- Holds a bobbin, 21 x 9 mm with a 6 mm bore, still inside a sewing hook that turns round it at 5,000 rpm.
- Datum: the hook's axis and the height of its point.
- The hook's race is 26 mm across, from 3.3 to 1.5 mm below the datum. Below it the hook's bore is 24.4 mm, with a floor 10 mm down.
- Two fixed stops, 4.2 mm apart, reach down to 6.2 mm above the datum; the plate over them lies at 8 mm.
- Opposite the stops a finger 2 mm wide, 4.5 to 6 mm up and reaching in to 12.2 mm from the axis, nudges the case off its stop at each turn of the hook, twice a stitch.
- A thread 0.4 mm thick sweeps round the whole case and needs 0.7 mm everywhere. It comes from a needle 17 mm from the axis, on the side of the stops, and the hook carries it round clockwise, seen from above.
- The case carries a leaf spring for the bobbin thread and a 1 mm latch over the bobbin.
- 2,000 a year.

The thread must pass on all sides, so the case is held only by a rib in the race and a tab between the stops. Nearly every surface is round: it is turned from nitriding steel, then milled, nitrided and polished.

The well is 21.4 mm wide and the body 23 mm. That leaves a wall of 0.8 mm and the 0.7 mm for the thread inside the hook. The rib runs with 0.05 mm of play at its rim and is ground after nitriding.

A round brim, 28 mm across, covers the leaf spring and its screws, so the loop slides over them without catching. Its top lies 5.5 mm up, 0.7 mm under the stops. The tab is 3 mm wide, which leaves 1.2 mm of play between the stops; the thread slips through there once the finger has moved the tab off its stop.

A notch opposite the tab takes the finger. The post in the well is slit for the latch, and a slanting slit 0.6 mm wide leads the bobbin thread under its spring.

The part in OpenSCAD (millimetres):

```openscad
/* Bobbin case. Its rib rides in the hook's race. The round brim carries the loop over the tension spring, pin and latch; the tab on -x stands between the needle plate's stops,
and the notch on +x takes the finger that nudges the case. The bobbin thread goes down the slanting slit, whose end keeps it under the spring. */

$fn = 96;
eps = 0.01;

// the bobbin case
CASE_R = 11.5;
CASE_BORE_R = 10.7;
CASE_PIN_R = 2.95;
CASE_FLOOR = -6.5;
CASE_UNDER = -8;
CASE_COLLAR = [12.4, 0.8];  // by radius and underside
CASE_BRIM = [14, 4.3];
CASE_TOP = 5.5;
CASE_TAB = [13.2, 7.2, 3];  // the tab's radius, top and width
TAB_RAMP = 1.5;
OPENER_NOTCH = [1.7, 3.5];  // the notch's face and floor
RIB_PLAY = 0.05;
RIB_GAP = [12.95, 137, 185, 3];  // the gap by radius, angles and width
RIB_NOTCH = [12.05, 130];  // the notch at its end holds the loop's inner leg
RIB_NOTCH_D = 1;
THREAD_SLIT = [-1.6, 2];  // where the slit ends, in x and z
SLIT_WIDTH = 0.6;
SLIT_SLANT = 45;
LEAF_SCREWS = [290, 308];
LEAF_Z = 2.6;
LATCH_HALF = 1.25;
LATCH_SLIT = 1.1;
LATCH_PIN_HOLE = 1.2;
LATCH_BORE = [2.1, -4.3];
CASE_OIL_HOLE = 1;
LATCH_Z = CASE_TOP - LATCH_HALF;
HOOK_RACE = [13, -3.3];
GIB_THICK = 1.5;

function polar(radius, angle, centre = [0, 0]) = centre + radius * [cos(angle), sin(angle)];

function arc(radius, start, end, centre = [0, 0], steps = 12) =
    [for (i = [0:steps]) polar(radius, start + (end - start) * i / steps, centre)];

module arc_slot(radius, start, end, width) {
    polygon(concat(
        arc(radius + width / 2, start, end, steps = 24),
        arc(radius - width / 2, end, start, steps = 24)));
    for (angle = [start, end])
        rotate(angle) translate([radius, 0]) circle(d = width);
}

// A cylinder along x, for bores
module bore_x(d, start, end, z) {
    translate([start, 0, z]) rotate([0, 90, 0]) cylinder(d = d, h = end - start);
}

// A cylinder along z, for bores
module bore_z(d, start, end) {
    translate([0, 0, start]) cylinder(d = d, h = end - start);
}

// As it is turned and bored; of the ring on its brim, a tab of that width is left on -x.
module bobbin_case_blank(tab_width) {
    tab = CASE_TAB[0];
    top = CASE_TAB[1];
    brim = CASE_BRIM[0];
    under = CASE_BRIM[1];
    rib_r = HOOK_RACE[0] - RIB_PLAY;
    rib_low = HOOK_RACE[1] + 0.02;
    rib_top = -GIB_THICK - RIB_PLAY;
    under_fillet = 2;
    brim_fillet = 0.55;

    intersection() {
        rotate_extrude()
            polygon([
                [CASE_BORE_R, CASE_TOP - eps], [tab, CASE_TOP - eps], [tab, top],
                [CASE_BORE_R + TAB_RAMP, top], [CASE_BORE_R, top - TAB_RAMP]]);
        translate([-tab - 1, -tab_width / 2, CASE_TOP - 1])
            cube([tab + 1, tab_width, top - CASE_TOP + 2]);
    }

    rotate_extrude()
        polygon(concat(
            [[0, CASE_UNDER]],
            arc(under_fillet, -90, 0, [CASE_R - under_fillet, CASE_UNDER + under_fillet]),
            [[CASE_R, rib_low], [rib_r, rib_low], [rib_r, rib_top], [CASE_R, rib_top],
             [CASE_R, CASE_COLLAR[1]], CASE_COLLAR, [CASE_COLLAR[0], under]],
            arc(brim_fillet, -90, 0, [brim - brim_fillet, under + brim_fillet]),
            arc(brim_fillet, 0, 90, [brim - brim_fillet, CASE_TOP - brim_fillet]),
            [[CASE_BORE_R, CASE_TOP], [CASE_BORE_R, CASE_FLOOR], [CASE_PIN_R, CASE_FLOOR],
             [CASE_PIN_R, CASE_TOP - 0.5], [CASE_PIN_R - 0.5, CASE_TOP], [0, CASE_TOP]]));
}

module opener_notch() {
    offset(r = 1.05) offset(delta = -1.05)
        translate([CASE_R, -12]) square([18 - CASE_R, OPENER_NOTCH[0] + 12]);
}

difference() {
    bobbin_case_blank(CASE_TAB[2]);

    translate([0, 0, OPENER_NOTCH[1]])
        linear_extrude(CASE_TOP - OPENER_NOTCH[1] + eps) opener_notch();

    translate([0, 0, CASE_UNDER]) linear_extrude(-1 - CASE_UNDER) {
        arc_slot(RIB_GAP[0], RIB_GAP[1], RIB_GAP[2], RIB_GAP[3]);
        translate(polar(RIB_NOTCH[0], RIB_NOTCH[1])) circle(d = RIB_NOTCH_D);
    }

    for (turn = LEAF_SCREWS)
        rotate(turn) bore_x(1.6, 10, 14, LEAF_Z);

    translate([THREAD_SLIT[0], 0, THREAD_SLIT[1]]) rotate([0, -SLIT_SLANT, 0])
        translate([0, -15, -SLIT_WIDTH / 2]) cube([8, 5, SLIT_WIDTH]);

    translate([-LATCH_SLIT / 2, -4, LATCH_Z - LATCH_HALF])
        cube([LATCH_SLIT, 8, 2 * LATCH_HALF + eps]);
    bore_z(LATCH_BORE[0], LATCH_BORE[1], CASE_TOP + eps);
    bore_z(CASE_OIL_HOLE, CASE_UNDER - eps, LATCH_BORE[1] + eps);  // a drop of oil on the latch runs down into the hook
    bore_x(LATCH_PIN_HOLE, -4, CASE_R + eps, LATCH_Z);  // drill and punch come through the notch, where the brim is cut away
}
```
